This is the part of a walking robot's foot that touches the floor. Datum: a point on the floor under the foot's centre line, with the toe toward −y. A flat metal foot plate lies 12 mm above the floor, from y = −104 to 68 and up to 38 mm to each side. It has M4 threads at (±22, −80) and (±14, 58), and they must hold the sole. A soft shoe cover stands on the sole's upper face round the plate, and is bonded to it; its outer edge is 95 mm wide and runs from y = −118 to 82. The whole robot, 430 N with its load, may stand on one foot, and landings add to that. Floors are stage boards, tiles and dusty halls. The sole wears and must be replaceable. We need 600 a year, left and right alike.

Grip and a softer landing call for rubber, so the sole is pressed from natural rubber in one symmetrical shape that fits both feet.

It fills the 12 mm under the plate. Its upper edge stands 0.4 mm outside the shoe, so the rubber takes scuffs first, and the sides lean in toward the floor by 0.7 mm to leave the mould. An arch 8 mm high and about 71 mm long parts the tread into a toe pad and a heel pad, so the foot stands on its two ends even on an uneven board.

Screws that clamp on rubber work loose. Each hole therefore takes a flanged steel spacer: 6 mm wide through the upper 3.6 mm, then a 12 mm seat that opens to the floor. The spacer's shank is only 3.2 mm high, so each flange squeezes the rubber by 0.4 mm while the screw still clamps on steel. With 3.2 mm of rubber the flange would only touch it, and a sole that is pressed a little thin would hang loose and let dust in. An M4 head 2.2 mm high ends 5.8 mm above the floor, and that is how far the tread can wear before metal touches. To change the sole, undo the four screws from below and cut its bond to the shoe, which stays on the foot because its toe reaches over the plate. The new sole is then screwed on and bonded to the shoe again.

The model, in CadQuery:

```python
"""Sole."""

import math
import cadquery as cq

DRAFT = 1.2
SOLE_T = 12


def section(z, x, y0, y1, full=0.72, mid=-60):
    """Four arcs from the widest line to the crests; they lean in from that line by the draft."""
    arcs = []
    for side, y in ((1, y1), (-1, y1), (-1, y0), (1, y0)):
        corner = side * (x - math.tan(math.radians(DRAFT)) * full * abs(y - mid))
        points = [(side * x, mid), (corner, mid + full * (y - mid)), (full * corner, y), (0, y)]
        arcs.append(cq.Edge.makeBezier([cq.Vector(u, v, z) for u, v in points]))
    return cq.Wire.assembleEdges(arcs)


SOLE_SCREWS = [(-22, -80), (22, -80), (-14, 58), (14, 58)]
SPACER = [(6, -4), (6, -0.8), (12, -0.8), (12, 0)]  # the sole's screws clamp on these, not on rubber
SQUEEZE = 0.4  # the rubber above a spacer's flange is this much thicker than its shank is high

sole = cq.Workplane(
    obj=cq.Solid.makeLoft([section(0, 47.2, -117.7, 81.7), section(SOLE_T, 47.9, -118.4, 82.4)], True)
)

arch = (
    cq.Workplane("YZ")
    .polyline([(-36, -1), (-18, 8), (26, 8), (38, -1)])
    .close()
    .extrude(60, both=True)
    .edges(cq.selectors.NearestToPointSelector((0, -18, 8)))
    .fillet(20)
    .edges(cq.selectors.NearestToPointSelector((0, 26, 8)))
    .fillet(12)
)
sole = sole.cut(arch)

# (diameter, depth below the spacer's seat)
profile = [
    SPACER[0],
    *((d, z + SQUEEZE) for d, z in SPACER[1:3]),
    SPACER[3],
    (12.4, SOLE_T),
    (0, SOLE_T),
    (0, -4),
]
pocket = (
    cq.Workplane("XZ")
    .polyline([(d / 2, -z) for d, z in profile])
    .close()
    .revolve(360, (0, 0, 0), (0, 1, 0))
)
for x, y in SOLE_SCREWS:
    sole = sole.cut(pocket.translate((x, y, SOLE_T - 4)))

result = sole
```
